A robot's cables, a bundle of about 13.4 mm, run down through its waist, where a hollow motor shaft of 27 mm bore spins up to 80 times as fast as the arm; this part keeps them off it, 400 times a year. Taking the reducer's output face as zero, it is held by the turning arm above, in a 40 mm bore from 2.9 to 7 mm height, which opens through a 0.4 mm chamfer to 44 mm below and to a flat face above. The spinning parts reach from 1 mm above zero, where they are 35 mm across, to 124 mm below, and a fixed guide with a 25.4 mm hole lies from 125 to 127 mm below; the cables twist ±170° and bend away at the top and again right under the guide.

Greased wires will rub on this tube for years, so I turn it from acetal, which is slippery and doesn't cut insulation.

The outside is 25 mm, which leaves 1 mm all round to the spinning 27 mm bore. A 1.5 mm wall gives a 22 mm passage for the 13.4 mm bundle. The tube reaches 128 mm below the output face, 1 mm past the guide, which keeps its long free end centred with 0.2 mm of play all round.

The head is 40.1 mm across, a 0.1 mm press in its 40 mm bore. A barb standing out 0.25 mm snaps into the chamfer at the bore's lower edge, and a 43 mm flange rests on the face above, so the tube is held both ways without screws. At the top the passage opens in a bell mouth of 7 mm radius, because the cables bend away there. The lower end has only small chamfers, inside and out. The cables bend away there too, and the tube turns ±170° round them, so the 0.4 mm chamfer inside is too sharp for their insulation: that edge must be rounded to a 1 mm radius before the tube is made.

CAD program (build123d, mm):

```python
"""Waist liner."""

from types import SimpleNamespace as Sizes
from build123d import *

LEAD_IN = 0.4
PITCH = {2: 0.4, 2.5: 0.45, 3: 0.5, 4: 0.7, 5: 0.8, 6: 1, 10: 1, 16: 1.5}
PRESS = 0.02
SEAL_LEAD = 1
BARB = 0.25
BARB_AT = 2.9
GEAR_25 = Sizes(od=115, flange=9, pcd=102, n=12, m=4, body=90, depth=27.5, out=21, tail=33.5, bore=29, shaft=35, in_d=48, in_pcd=41.5, ratio=80,
                out_d=76, out_pcd=57, out_at=range(0, 360, 30), out_m=4, out_deep=6, collar=44, dowel=(5, 12), dowel_at=75)
MOTOR_WAIST = Sizes(od=82, front=44, length=71, stator=70, rotor=46, stack=18, hub=33, shaft=30, bearing=(30, 42, 7),
                    brake=16, shield=9, tie_m=3, tie_pcd=76, tie="Screw M3x30", plug="JST VH 4", socket=(15.8, 8.5, 7))
WAIST_BORE = 27
STANDOFF = 8
THIN = 2
AXES = {"X": ((1, 0, 0), (0, 1, 0), (0, 0, 1)), "Y": ((0, 1, 0), (1, 0, 0), (0, 0, 1)), "Z": ((0, 0, 1), (1, 0, 0), (0, 1, 0))}
ON_END = (Align.CENTER, Align.CENTER, Align.MIN)


def spot(up, point=(0, 0), level=0):
    """The place at a point of the face that looks toward up, level out from the origin."""
    normal, u, v = map(Vector, AXES[up[1]])
    normal *= int(up[0] + "1")
    return Plane(u * point[0] + v * point[1] + normal * level, x_dir=u, z_dir=normal).location


def rods(up, points, diameter, low, high, mode=Mode.ADD):
    """Round bosses or holes between two levels."""
    with Locations(*[spot(up, point, low) for point in points]):
        Cylinder(diameter / 2, high - low, align=ON_END, mode=mode)


def beyond(up, level, mode=Mode.SUBTRACT):
    """All that lies past a plane."""
    with Locations(spot(up, level=level)):
        Box(1000, 1000, 500, align=ON_END, mode=mode)


def machine(cuts):
    """Cuts faces, pockets, bores and holes into the part that is being built."""
    for _, kind, up, at, d, top, bottom in cuts:
        if kind in ("face", "pocket"):
            (u0, v0), (u1, v1) = at
            with BuildSketch(spot(up, ((u0 + u1) / 2, (v0 + v1) / 2), bottom)) as area:
                RectangleRounded(u1 - u0, v1 - v0, d / 2) if d else Rectangle(u1 - u0, v1 - v0)
            extrude(area.sketch, top - bottom, mode=Mode.SUBTRACT)
        elif kind == "spigot":
            with BuildSketch(spot(up, at[0], bottom)) as area:
                Circle(d[1] / 2)
                Circle(d[0] / 2, mode=Mode.SUBTRACT)
            extrude(area.sketch, top - bottom, mode=Mode.SUBTRACT)
            end = Plane(spot(up, at[0], top))
            with BuildSketch(Plane(end.origin, end.x_dir, -end.y_dir)) as corner:
                Polygon((d[0] / 2 - SEAL_LEAD, 0), (d[0] / 2 + 1, -SEAL_LEAD - 1), (d[0] / 2 + 1, 0), align=None)
            revolve(corner.sketch, Axis(end.origin, end.z_dir), mode=Mode.SUBTRACT)
        elif kind == "track":
            with BuildSketch(spot(up, at[0], bottom)) as area:
                Circle(d[0] + d[1] / 2)
                Circle(d[0] - d[1] / 2, mode=Mode.SUBTRACT)
            extrude(area.sketch, top - bottom, mode=Mode.SUBTRACT)
        elif kind == "arc":
            with BuildSketch(spot(up, level=bottom)) as area:
                SlotArc(Edge.make_three_point_arc(*at), d)
            extrude(area.sketch, top - bottom, mode=Mode.SUBTRACT)
        elif kind == "land":
            with BuildPart() as waste:
                beyond(up, bottom, Mode.ADD)
                rods(up, at, d[0], bottom, top, Mode.SUBTRACT)
            add(waste.part, mode=Mode.SUBTRACT)
        elif kind == "notch":
            with BuildSketch(Plane(spot(up, level=bottom))) as area:
                for start, end in zip(at[::2], at[1::2]):
                    start, end = ((spot(up).inverse() * spot(up, p)).position for p in (start, end))
                    SlotCenterPoint((start + end) / 2, end, d)
            extrude(area.sketch, top - bottom, mode=Mode.SUBTRACT)
        elif kind == "tap":
            rods(up, at, d, bottom, top, Mode.SUBTRACT)
            rods(up, at, d - PITCH[d], bottom - 2 * PITCH[d], top, Mode.SUBTRACT)
        else:
            rods(up, at, d[1] if kind == "back face" else d, bottom, top, Mode.SUBTRACT)
            if kind in ("seat", "far seat") and top - bottom > 1.5:
                with Locations(spot(up, at[0], top - LEAD_IN)):
                    Cone(d / 2, d / 2 + LEAD_IN, LEAD_IN, align=ON_END, mode=Mode.SUBTRACT)


def steps(start, *lengths, inside=False):
    """The (radius, z) line of a row of (diameter, end) steps, with a lead-in on every corner that stands out."""
    way, line = 1 if inside else -1, []
    for k, (d, end) in enumerate(lengths):
        before, after = (way * (lengths[j][0] - d) / 2 if 0 <= j < len(lengths) else 1 for j in (k - 1, k + 1))
        first, last = (min(LEAD_IN, step / 4 + 0.15, (end - start) / 3) if step > 0.3 and d else 0 for step in (before, after))
        ramp = 1 if abs(before) < 0.1 else 0  # a change of fit is a short taper
        line += [(d / 2 + way * first, start), (d / 2, start + first)] if first else [(d / 2, start + ramp)]
        line += [(d / 2, end - last), (d / 2 + way * last, end)] if last else [(d / 2, end)]
        start = end
    return line


def turned(start, outside, inside=(), cuts=(), grooves=()):
    """A lathe part about z: its outer and inner steps, what is milled or drilled afterwards, and grooves as (root, width, place)."""
    return Sizes(outside=steps(start, *outside), inside=steps(start, *(inside or [(0, outside[-1][1])]), inside=True), cuts=list(cuts), grooves=grooves, bell=0)


def motor_back(m):
    return -m.length - m.brake - m.shield


def liner(g, wall, long):
    """Keeps the cables off a spinning bore and lets them out over a bell mouth; pressed in until its barb catches. The reducer's output face is z = 0."""
    outside, seat = min(g.bore, WAIST_BORE) - 2, g.shaft + 5 + 5 * PRESS
    shape = turned(-long, [(outside, 2), (seat, wall), (g.shaft + 8, wall + 2)], [(outside - 3, wall + 2)])
    shape.outside[5:5] = [(seat / 2 + BARB, BARB_AT), (seat / 2, BARB_AT + BARB + 0.05)]
    shape.bell, throat = wall, (outside - 3) / 2
    shape.inside[-2:] = [(throat, 2), (throat + wall, wall + 2)]
    return shape


WAIST_LINER = liner(GEAR_25, 7, GEAR_25.out - motor_back(MOTOR_WAIST) + STANDOFF + THIN + 1)
shape = WAIST_LINER

with BuildPart() as part:
    with BuildSketch(Plane.XZ):
        if shape.bell:
            with BuildLine():
                Polyline(*shape.inside[-2::-1], *shape.outside, shape.inside[-1])
                RadiusArc(*shape.inside[-2:], shape.bell)
            make_face()
        else:
            Polygon(*shape.outside, *shape.inside[::-1], align=None)
        for root, wide, z in shape.grooves:
            with Locations((root / 2, z)):
                Rectangle(root, wide, align=(Align.MIN, Align.CENTER), mode=Mode.SUBTRACT)
    revolve(axis=Axis.Z)
    machine(shape.cuts)

result = part.part
```
